- Holds an 18 kg battery down in a vehicle that takes 3 g bumps.
- Datum: the middle of four M6 threads, 295 mm apart along the vehicle and 36 mm across, in two level ledges.
- The battery's top lies 10 mm below the ledges. A 15 mm foam pad, 196 x 60 mm, is glued under the strap and squeezed into that gap.
- Keep clear of a 44 mm round plug, centred 60 mm to one side of the long middle line.
- Room past each pair of threads: 18 mm.
- The ledges may be 0.5 mm out of place after welding.
- M6 x 16 screws with 1.6 mm washers. Dry, inside a closed hull.
- 60 a year.

At 3 g the battery lifts with 18 x 3 x 9.81 = 530 N. The ledges are level, so a flat strap does the job without a bend.

It is bare 5052 sheet, laser cut, 319 x 64 x 6.35 mm. Taken as a point load in the middle, the bump gives 530 x 295 / 4 / 430 = 91 MPa, about half the yield strength, and some 3 mm of bow. The pad is squeezed by 5 mm, so it keeps touching.

A width of 64 mm covers the pad and leaves 6 mm to the plug. The ends run 12 mm past the screws, inside the room given. The four holes are 7.6 mm, a millimetre over normal M6 clearance, to take up the welded ledges' error. Through strap and washer, 8 mm of screw is left for the threads.

The part in CadQuery (millimetres):

```python
"""Battery strap."""

import cadquery as cq

T_STRAP = 6.35
CLEAR = {3: 3.4, 4: 4.5, 5: 5.5, 6: 6.6, 8: 9, 10: 11, 12: 13.5}  # ISO 273 clearance holes
NOSE_X = 439
RIM_OVER = 5
TUB_FRONT = NOSE_X - RIM_OVER
LEDGE_SCREW = 39
BULKHEAD_X = 120
BULKHEAD_SCREW = 20
RAIL_SCREW_X = (BULKHEAD_X - BULKHEAD_SCREW, TUB_FRONT - LEDGE_SCREW)
STRAP_W = 64
STRAP_SCREW_Y = 18

pitch = RAIL_SCREW_X[1] - RAIL_SCREW_X[0]
result = (
    cq.Workplane("XY")
    .box(pitch + 24, STRAP_W, T_STRAP, centered=(True, True, False))
    .edges("|Z")
    .fillet(6)
    .faces(">Z")
    .workplane(origin=(0, 0, T_STRAP))
    .rarray(pitch, 2 * STRAP_SCREW_Y, 2, 2)
    .hole(CLEAR[6] + 1)
)
```
